In a high-torque servo this part takes the last 3.3:1 reduction and turns the horn ±90°, at up to 5.9 N·m for a second and 2 N·m lastingly, with 236 N of side pull at the horn. Measuring up from the lower bearing's underside, it mates with that bearing's outer ring (Ø10 × 3, from 0), a 10-tooth pinion of module 0.5, 20° and +0.5 shift on an axis 11.0 mm away (teeth from 1.45 to 6.6), the upper bearing's 6 mm bore (9.8 to 12.8), a 6 × 0.6 mm O-ring that seals on the shaft (12.8 to 13.5), and a standard 25-tooth, 5.9 mm horn between 14 and 18 with an M3 screw. It also holds a 6.06 × 4.26 × 2.4 mm sensor insert on its axis and a Ø2.5 stop pin at 5.9 mm radius that takes 1 kN; the gear room is 17.8 mm wide from 1.4 to 6.7, a Ø15 wheel on the pinion's axis turns above this gear from 6.6 to 9.4, and 10,000 are needed a year.

Shaft and wheel are one piece of 420 stainless steel, because a joint between them would have to carry the full 5.9 N·m. The blank is turned from both ends, milled for spline and pocket, hobbed, hardened, and ground on its seats.

Thirty-three teeth give the ratio, and a +0.05 shift suits the 11.0 mm centres. The tip diameter is 17.5 mm, leaving 0.15 mm each side. The face is 4.7 mm wide; even so, stall presses the flanks to about 2,700 MPa, past first yield however short it is, so stall must stay rare as well as brief.

The lower bearing is pressed into a 9.994 mm seat inside a Ø12 skirt, partly within the toothed length, which saves height. The insert's pocket lies just above it.

The spline root is 5.25 mm over the M3 thread and sees 232 MPa of shear at stall. A 0.5 mm fillet eases the step from hub to wheel. The stop pin's hole is 2.55 mm, a slip fit, and 2.8 deep.

CAD program (CadQuery, mm):

```python
"""Output gear."""

import math
import cadquery as cq

LEAD_IN = 0.2
PRESSURE_ANGLE, BACKLASH = 20, 0.015
MODULE, TEETH, SHIFT, ADDENDUM = 0.5, 33, 0.05, 0.95
OUTPUT_WHEEL_Z, OUTPUT_FACE = 29.6, 4.7
END_FLOAT = 0.1
SPLINE_TEETH, SPLINE_D, SPLINE_ROOT_D = 25, 5.9, 5.25  # standard 25T servo spline, with an M3 horn screw
SPLINE_TOP, SPLINE_FULL_FROM, SPLINE_FROM, SPLINE_CHAMFER = 46.0, 41.95, 41.5, 0.5
HORN_SCREW_D, HORN_THREAD, HORN_MOUTH_D = 3.0, 0.5, 4.0
HORN_TAP_DEPTH, HORN_DRILL_DEPTH = 6.0, 7.0
BEARING_BORE, BEARING_D, BEARING_W = 6.0, 10.0, 3.0
BEARING_GRIP, BEARING_SLIP = 0.006, 0.01  # the outer rings are pressed in on the bench (M6), the inner ones slide on (g6)
RING_RELIEF_D = 8.6
RING_RELIEF_H = 0.2
LOW_BEARING_Z = 28.0
SKIRT_D = 12.0
HUB_D, HUB_FILLET = 6.6, 0.5
STOP_R = 5.9
STOP_HOLE_D = 2.55
STOP_HOLE_DEPTH = 2.8
INSERT_L = 6.0
INSERT_W = 4.2
INSERT_H = 2.4
INSERT_POCKET_R = 0.76
CEILING = 37.8
HIGH_BEARING_Z = CEILING
HUB_TOP = HIGH_BEARING_Z - END_FLOAT
INSERT_Z = LOW_BEARING_Z + BEARING_W + RING_RELIEF_H
JOURNAL_D, SEAT_D = BEARING_BORE - BEARING_SLIP, BEARING_D - BEARING_GRIP
TIP_D = MODULE * (TEETH + 2 * ADDENDUM + 2 * SHIFT)


def polar(r, angle):
    return r * math.cos(angle), r * math.sin(angle)


def half_tooth(r):
    """Half the angle that a tooth fills at the radius r."""
    angle, pitch_r = math.radians(PRESSURE_ANGLE), MODULE * TEETH / 2
    pressure = math.acos(min(pitch_r * math.cos(angle) / r, 1))
    at_pitch = (MODULE * (math.pi / 2 + 2 * SHIFT * math.tan(angle)) - BACKLASH) / (2 * pitch_r)
    return at_pitch + math.tan(angle) - angle - math.tan(pressure) + pressure


def teeth():
    """Involute spur teeth with profile shift and backlash; the first tooth points along +x."""
    root_r, tip_r = MODULE * (TEETH / 2 + SHIFT - 1.25), TIP_D / 2
    foot_r = root_r + MODULE / 4  # under it the tooth space is rounded
    radii = [foot_r + (tip_r - foot_r) * (k / 4) ** 1.5 for k in range(5)]
    step = 2 * math.pi / TEETH
    outline = cq.Workplane("XY")
    for k in range(TEETH):
        middle = k * step
        outline = (
            outline
            .spline([polar(r, middle - half_tooth(r)) for r in radii])
            .threePointArc(polar(tip_r, middle), polar(tip_r, middle + half_tooth(tip_r)))
            .spline([polar(r, middle + half_tooth(r)) for r in reversed(radii)])
            .threePointArc(polar(root_r, middle + step / 2), polar(foot_r, middle + step - half_tooth(foot_r)))
        )
    return outline.close()


def turned(*points):
    """A solid turned about z from (diameter, z) points."""
    return (
        cq.Workplane("XZ")
        .polyline([(d / 2, z) for d, z in points])
        .close()
        .revolve(360, (0, 0, 0), (0, 1, 0))
    )


def output_outline():
    """(diameter, z) of the output gear's blank, from the spline's tip down; z = 0 is the skirt's end."""
    top, spline, shoulder, wheel = (z - LOW_BEARING_Z for z in (SPLINE_TOP, SPLINE_FROM, HUB_TOP, OUTPUT_WHEEL_Z))
    return [(SPLINE_D - 2 * SPLINE_CHAMFER, top), (SPLINE_D, top - SPLINE_CHAMFER), (SPLINE_D, spline + 0.1), (JOURNAL_D, spline),
            (JOURNAL_D, shoulder), (HUB_D, shoulder), (HUB_D, wheel + OUTPUT_FACE), (TIP_D, wheel + OUTPUT_FACE),
            (TIP_D, wheel), (SKIRT_D, wheel), (SKIRT_D, 0)]


def spline_groove():
    """One right-angled groove of the spline, on the -x side, with its run-out."""
    level = cq.Workplane("XY", origin=(0, 0, SPLINE_FULL_FROM - LOW_BEARING_Z))
    root, outside = -SPLINE_ROOT_D / 2, -SPLINE_ROOT_D / 2 - 1
    run_out = (
        level.polyline([(root, 0), (outside, 1), (outside, 0)])
        .close()
        .revolve(180, (0, 0, 0), (-1, 0, 0))
    )
    straight = (
        cq.Workplane("XY", origin=(0, 0, SPLINE_FULL_FROM - LOW_BEARING_Z))
        .polyline([(root, 0), (outside, 1), (outside, -1)])
        .close()
        .extrude(SPLINE_TOP - SPLINE_FULL_FROM)
    )
    return straight.union(run_out)


top, wheel = SPLINE_TOP - LOW_BEARING_Z, OUTPUT_WHEEL_Z - LOW_BEARING_Z
wheel_top = wheel + OUTPUT_FACE

gear = (
    turned((0, top), *output_outline(), (0, 0))
    .edges(cq.selectors.BoxSelector((-HUB_D, -HUB_D, wheel_top - 0.1), (HUB_D, HUB_D, wheel_top + 0.1), boundingbox=True))
    .fillet(HUB_FILLET)
)

# Tooth spaces of wheel and spline
tooth_spaces = (
    cq.Workplane("XY")
    .circle(TIP_D)
    .extrude(OUTPUT_FACE)
    .cut(teeth().extrude(OUTPUT_FACE))
    .translate((0, 0, wheel))
)
groove = spline_groove().val()
grooves = (
    cq.Workplane("XY")
    .polarArray(0, 0, 360, SPLINE_TEETH)
    .eachpoint(lambda loc: groove.moved(loc))
)
gear = gear.cut(tooth_spaces).cut(grooves)

# Thread for the horn screw
gear = (
    gear.faces(">Z").workplane()
    .cskHole(HORN_SCREW_D, HORN_MOUTH_D, 90, HORN_TAP_DEPTH)
    .faces(">Z").workplane()
    .hole(HORN_SCREW_D - HORN_THREAD, HORN_DRILL_DEPTH)
)

# Seat of the lower bearing, pocket for the insert and hole for the stop pin
seat = turned((0, 0), (BEARING_D + 2 * LEAD_IN, 0), (SEAT_D, LEAD_IN), (SEAT_D, BEARING_W), (RING_RELIEF_D, BEARING_W),
              (RING_RELIEF_D, BEARING_W + RING_RELIEF_H), (0, BEARING_W + RING_RELIEF_H))
pocket = (
    cq.Workplane("XY", origin=(0, 0, INSERT_Z - LOW_BEARING_Z))
    .slot2D(INSERT_L, INSERT_W)
    .extrude(INSERT_H)
    .faces(">Z").edges()
    .fillet(INSERT_POCKET_R)
)
stop_hole = (
    cq.Workplane("XY", origin=(-STOP_R, 0, wheel_top))
    .circle(STOP_HOLE_D / 2)
    .extrude(-STOP_HOLE_DEPTH)
)

result = gear.cut(seat).cut(pocket).cut(stop_hole)
```
